The rear half of a geared motor's housing encloses the electric motor and lets its cable out, while also being a building part of a classroom robot. With the output axis and the housing's middle plane as datum, it starts at the joint 20 mm behind the axis and may reach 60 mm behind, 12 mm to each side and 20 mm above and below; inside lie a motor can 20 mm across that ends at 50.1 mm, a 17 mm wide circuit board at 10 mm from the middle plane on the side away from the wheel, and two screw bosses at 24.2 mm, 16 mm above and below the axis. The cable leaves rearward through a 10.2 × 3.8 mm sleeve centred 8.35 mm from the middle plane on the board's side, while 4.8 mm snap pins enter the top at 56 mm, 8 mm either side of the plane, and the wheel side at 48 mm, 16 mm above and below; the front wheel's frame puts about 2.4 N on each of these last two, and 100,000 tails are needed a year.

Sixteen grid holes, a motor and a cable exit share this moulded ABS cup. Its room ends 50.7 mm behind the output axis, just past the motor can. Bars in the four corners carry the pin holes, and channels from the joint give the pins' lips room.

That leaves the last pairs of holes, at 56 mm, behind the end of the room. Notches cut in from both sides free their inner ends, so pins can snap there too. On the wheel side a round flute completes this room between the upper and lower hole.

The notch on the board's side does a second job. Its end wall, at 52 mm, holds the 10.3 × 3.9 mm window for the cable's sleeve, so the ribbon leaves within the housing's outline. The tongue between the notches is hollow. Two slides form the notches, the flute and a shallow panel on the wheel side.

The model, in FreeCAD:

```python
"""Motor tail."""

import math
import FreeCAD as App
import Part
from FreeCAD import Vector

M = 8  # one module, the hole pitch
PLAY = 0.1  # each face stands this far inside the grid
HALF = M / 2 - PLAY
HOLE_D, CBORE_D, CBORE = 4.9, 6.2, 0.8
HOLE_END = M - PLAY - CBORE  # from a grid face to the ledge that a pin's lips catch
LIP_ROOM = 5.7
TUBE_D = 7  # round a hole that lies in a scallop
SCALLOP_W, SCALLOP_DEPTH = 4.4, 2.2
DRAFT = 0.6
SCREW_HEAD = 4.2
SCREW_HOLE = 2.4
MOTOR_TAIL = -7.5 * M
MOTOR_SEAM = -2.5 * M
MOTOR_HALF_Y, MOTOR_HALF_Z = 1.5 * M, 2.5 * M
ROOM_Y, ROOM_Z, CHANNEL_Y, CHANNEL_Z = 10.7, 12.5, 5.2, 18.8  # inside, at the seam
GROOVE_W, GROOVE_Y, GROOVE_Z, LEDGE = 3.7, 6.6, 14.2, 13.2  # for the pins' lips
NOTCH_X, NOTCH_Y, FLUTE_Y = MOTOR_TAIL + M, 4.9, 7.2
PANEL_X, PANEL_DEPTH = (NOTCH_X + 2, MOTOR_SEAM - 2), 0.3
CORNER_L, CORNER_PAD = M, 8.5  # hollow corners beside the seam, and their screw pads
CASE_SCREW_X, CASE_SCREW_Z, CASE_SCREW_SEAT = 4.2, 16, 9.9  # from the seam, the output axis and the middle plane
ENCODER_Y = -10
THIN_BOARD = 0.8
RELIEF = (10.2, 3.8)
LEAD_AXIS = 0.85
BOTH = (-1, 1)
X, Y, Z = Vector(1, 0, 0), Vector(0, 1, 0), Vector(0, 0, 1)
ALONG_X = App.Placement(Vector(), App.Rotation(Y, Z, X, "ZXY"))
ALONG_Y = App.Placement(Vector(), App.Rotation(Z, X, Y, "ZXY"))


def lean(depth):
    """What the draft takes over that depth."""
    return depth * math.tan(math.radians(DRAFT))


def oblong(w, h):
    """The sides (x0, x1, y0, y1) of a centred rectangle."""
    return -w / 2, w / 2, -h / 2, h / 2


def outline(sides, z, r=0):
    """A rectangular wire at height z, with corners of radius r."""
    x0, x1, y0, y1 = sides
    if not r:
        return Part.makePolygon([Vector(x, y, z) for x, y in ((x0, y0), (x1, y0), (x1, y1), (x0, y1), (x0, y0))])
    centres = [(x1 - r, y1 - r), (x0 + r, y1 - r), (x0 + r, y0 + r), (x1 - r, y0 + r)]
    arcs = [Part.makeCircle(r, Vector(x, y, z), Z, 90 * i, 90 * i + 90) for i, (x, y) in enumerate(centres)]
    edges = []
    for arc, following in zip(arcs, arcs[1:] + arcs[:1]):
        edges += [arc, Part.makeLine(arc.Vertexes[-1].Point, following.Vertexes[0].Point)]
    return Part.Wire(edges)


def drafted(sides, start, end, plane=App.Placement(), r=0):
    """A block between two heights over the plane; it narrows toward the end."""
    x0, x1, y0, y1 = sides
    d = lean(abs(end - start))
    far = outline((x0 + d, x1 - d, y0 + d, y1 - d), end, r - d if r else 0)
    solid = Part.makeLoft([outline(sides, start, r), far], True, True)
    solid.Placement = plane
    return solid


def facing(point, way):
    """A place with its Z that way and its X along the part."""
    way = Vector(*way)
    return App.Placement(Vector(*point), App.Rotation(X, way.cross(X), way, "ZXY"))


def pin_hole(at, depth=M):
    """A pin hole that runs in from a grid face, against the Z of at, and has its size half a module in."""
    r, big, floor = HOLE_D / 2, CBORE_D / 2, -PLAY - CBORE
    rim, mouth = big + lean(-floor), r + lean(M / 2 + floor)
    counterbore = Part.makeCone(rim, big, -floor, Vector(), -Z)
    bore = Part.makeCone(mouth, r - lean(depth - M / 2), depth + floor, Vector(0, 0, floor), -Z)
    hole = counterbore.fuse(bore)
    hole.Placement = at
    return hole


def scallops(places):
    """Cores a bar out on both sides of a hole that crosses it. Each place lies on a grid face, X along the bar, Y along the hole."""
    depth = PLAY + SCALLOP_DEPTH
    pocket = drafted(oblong(M + 2, SCALLOP_W), 0, -depth)
    for x in (-M, M):
        pocket = pocket.cut(Part.makeCone(HALF, HALF + lean(depth), depth, Vector(x, 0, 0), -Z))
    pocket = pocket.cut(Part.makeCylinder(TUBE_D / 2, 2 * M, Vector(0, -M, -M / 2), Y))
    solids = []
    for at in places:
        solid = pocket.copy()
        solid.Placement = at
        solids.append(solid)
    return solids


def motor_faces(top, side):
    """Places on the corner bars: at the x of top on both narrow faces, at the x of side on the outer and inner face."""
    narrow = [facing((x, y * M, z * MOTOR_HALF_Z), (0, 0, z)) for x in top for y in BOTH for z in BOTH]
    return narrow + [facing((x, y * MOTOR_HALF_Y, z * 2 * M), (0, y, 0)) for x in side for y in BOTH for z in BOTH]


TAIL_HALF = (MOTOR_TAIL + PLAY, motor_faces((-7 * M, -5 * M), (-6 * M, -4 * M)), motor_faces((-6 * M,), (-5 * M,)))


def case_screws():
    return [facing((MOTOR_SEAM - CASE_SCREW_X, -CASE_SCREW_SEAT, z * CASE_SCREW_Z), (0, -1, 0)) for z in BOTH]


def screw_well(at, depth, through):
    """A counterbore that deep over the seat of a screw, and its hole through the wall under it."""
    well, r = SCREW_HEAD / 2 + 0.3, SCREW_HOLE / 2
    head = Part.makeCone(well, well + lean(depth), depth)
    hole = Part.makeCone(r, r + lean(through), through, Vector(0, 0, -through))
    solid = head.fuse(hole)
    solid.Placement = at
    return solid


def housing_half(end, holes, pockets, room_end, first, second):
    """A cup along X with a bar of pin holes in each corner. first, second: the x of the nearest holes in its broad and its narrow faces."""
    half_y, half_z = MOTOR_HALF_Y - PLAY, MOTOR_HALF_Z - PLAY
    body = Part.makeBox(MOTOR_SEAM - end, 2 * half_y, 2 * half_z, Vector(end, -half_y, -half_z))
    body = body.makeFillet(HALF, [e for e in body.Edges if e.BoundBox.XMax < end + 0.01 and e.BoundBox.YLength > 1])
    tools = [drafted(oblong(2 * ROOM_Y, 2 * ROOM_Z), MOTOR_SEAM, room_end, ALONG_X)]
    # Channels give the pins' lips room; they open into the holes that they pass, but spare the screws' pads
    tools.append(drafted(oblong(2 * CHANNEL_Y, 2 * CHANNEL_Z), MOTOR_SEAM, second - (M + 2.9), ALONG_X))
    tools.append(drafted(oblong(2 * GROOVE_Y, 2 * CHANNEL_Z - 0.8), MOTOR_SEAM, second - 1.6, ALONG_X))
    for height, stop in ((GROOVE_Z, first - 1.5), (LEDGE, first - (M + LIP_ROOM / 2))):
        half_w = (GROOVE_W + (height - LEDGE) / 10) / 2
        low = min(height, LEDGE + PLAY)
        grooves = [(M - half_w, M + half_w, -height, height), (-M - half_w, -M + half_w, -low, low)]
        if height > low:
            grooves.append((0.2 - CORNER_PAD, -M + half_w, -height, height))
        tools += [drafted(groove, MOTOR_SEAM, stop, ALONG_X) for groove in grooves]
    corners = (-CORNER_PAD, ROOM_Y - PLAY, PLAY - CHANNEL_Z, CHANNEL_Z - PLAY)
    tools.append(drafted(corners, MOTOR_SEAM, MOTOR_SEAM - CORNER_L, ALONG_X))
    tools += [pin_hole(at) for at in holes]
    tools += scallops(pockets)
    tools += [screw_well(at, MOTOR_HALF_Y - CASE_SCREW_SEAT, 2) for at in case_screws()]
    for tool in tools:
        body = body.cut(tool)
    return body


def tail_reliefs():
    """Notches free the two rear pairs of pin holes. On the outer side a flute joins the two holes, and a panel is sunk between the bars."""
    reach = MOTOR_HALF_Z - HOLE_END + PLAY
    notch = (-reach, reach, MOTOR_TAIL - 1, NOTCH_X)
    inner = drafted(notch, -MOTOR_HALF_Y, -NOTCH_Y, ALONG_Y)
    outer = drafted(notch, MOTOR_HALF_Y, FLUTE_Y, ALONG_Y)
    flute = Part.makeCylinder(LIP_ROOM / 2, 2 * MOTOR_HALF_Z, Vector(MOTOR_TAIL + M / 2, M, -MOTOR_HALF_Z))
    flute = flute.common(drafted(notch, MOTOR_HALF_Y, NOTCH_Y, ALONG_Y))
    panel = drafted((M - MOTOR_HALF_Z, MOTOR_HALF_Z - M, *PANEL_X), MOTOR_HALF_Y, MOTOR_HALF_Y - PLAY - PANEL_DEPTH, ALONG_Y, 0.5)
    return [inner, outer, flute, panel]


RIBBON_Y = ENCODER_Y + THIN_BOARD + LEAD_AXIS


def relief_window(start, end):
    """The ribbon's window through the wall, its long side along Z."""
    length, width = (size + PLAY for size in RELIEF)
    sides = (RIBBON_Y - width / 2, RIBBON_Y + width / 2, -length / 2, length / 2)
    window = Part.Face(outline(sides, start, 0.5)).extrude(Vector(0, 0, end - start))
    window.Placement = ALONG_X
    return window


tail = housing_half(*TAIL_HALF, NOTCH_X + 1.3, -4 * M, -5 * M)
tail = tail.cut(drafted(oblong(2 * NOTCH_Y - 2.2, 2 * CHANNEL_Z - 2.6), NOTCH_X + 1.3, MOTOR_TAIL + 1.5, ALONG_X))
for relief in tail_reliefs():
    tail = tail.cut(relief)
tail = tail.cut(relief_window(NOTCH_X - 0.2, NOTCH_X + 1.5))

result = tail.removeSplitter()
Part.show(result)
```
